A rack cable channel, 440 mm long and 88.1 mm high, needs a front that hides its cords and swings up or down on four plastic clips.

Requirements, measured from the cover's centre:
- Upper clips at 88 mm either side, lower clips at 132 mm.
- Each clip is 22 mm wide and flush with the channel's edge, 44.05 mm from the centre line. Its slot is 1.5 mm wide, pinched to 1.2 mm by a bead. The slot has a round floor 2.3 mm in from that edge.
- A barb in the slot, 8 mm wide, 3.5 mm long and 0.9 mm high, has its square face 15 mm in from the edge.
- Pivot bars stand 5.3 mm behind the cover, every 44 mm in two rows, 39.05 mm above and below the centre line, and may support it when pushed.
- Mass at most 0.4 kg, because the clips have to brake its fall.
- Handled by bare hands, indoors.
- Quantity: 20,000 a year.

The clip's slot leaves room for thin sheet only. Steel DC01 of 1.2 mm, powder coated to 1.34 mm, enters the 1.5 mm slot freely and is squeezed 0.14 mm by the bead, so it doesn't rattle. At 432 × 88.1 mm it weighs 0.36 kg, inside the limit. Pushed in the middle, it flexes until the bars behind take the load, so it needs no stiffening folds.

It stays flat, which suits one compound die that pierces and blanks it. Four notches, 22.6 mm wide and 3.05 mm deep, let the clips sit flush with the edge. The depth matches the place where the slot's round floor reaches full width. Each barb gets a hole of 9.4 × 4.1 mm, which leaves 0.3 mm of play at each end before coating. Outer corners have a radius of 1.5 mm for the hands, and the notch and hole corners 1 mm for the punches.

The model, in CadQuery:

```python
"""Cover."""

import cadquery as cq

HEIGHT = 88.1
CORNER_R, PUNCH_R = 1.5, 1  # free corners and small corners of stamped outlines
PLAY, END_PLAY = 0.2, 0.3  # to bare steel: beside a barb, and at its ends and beside a clip
PITCH = 44
COVER_L = 432
COVER_T = 1.2
CLIP_W = 22
LEG = 2.3
UPPER_CLIP_X, LOWER_CLIP_X = 2 * PITCH, 3 * PITCH
GRIP = 1.5
BARB_Z = 15
BARB_W = 8
BARB_L = 3.5
BARB_HOLE = (BARB_W + 2 * PLAY + PUNCH_R, BARB_L + 2 * END_PLAY)
BARB_HOLE_Z = HEIGHT / 2 - BARB_Z + END_PLAY - BARB_HOLE[1] / 2
NOTCH_W, NOTCH_D = CLIP_W + 2 * END_PLAY, LEG + GRIP / 2
CLIPS = [(side * x, row) for x, row in ((UPPER_CLIP_X, 1), (LOWER_CLIP_X, -1)) for side in (-1, 1)]

# a notch sinks each clip flush with the edge
notches = (
    cq.Workplane("XZ")
    .pushPoints([(x, row * HEIGHT / 2) for x, row in CLIPS])
    .rect(NOTCH_W, 2 * NOTCH_D)
    .extrude(-COVER_T)
)

# holes for the clips' barbs
barb_holes = (
    cq.Workplane("XZ")
    .pushPoints([(x, row * BARB_HOLE_Z) for x, row in CLIPS])
    .rect(*BARB_HOLE)
    .extrude(-COVER_T)
    .edges("|Y")
    .fillet(PUNCH_R)
)

cover = (
    cq.Workplane("XZ")
    .rect(COVER_L, HEIGHT)
    .extrude(-COVER_T)
    .edges("|Y")
    .fillet(CORNER_R)
    .cut(notches)
    .edges("|Y")
    .filter(lambda e: abs(e.Center().x) < LOWER_CLIP_X + NOTCH_W)
    .fillet(PUNCH_R)
    .cut(barb_holes)
)

result = cover
```
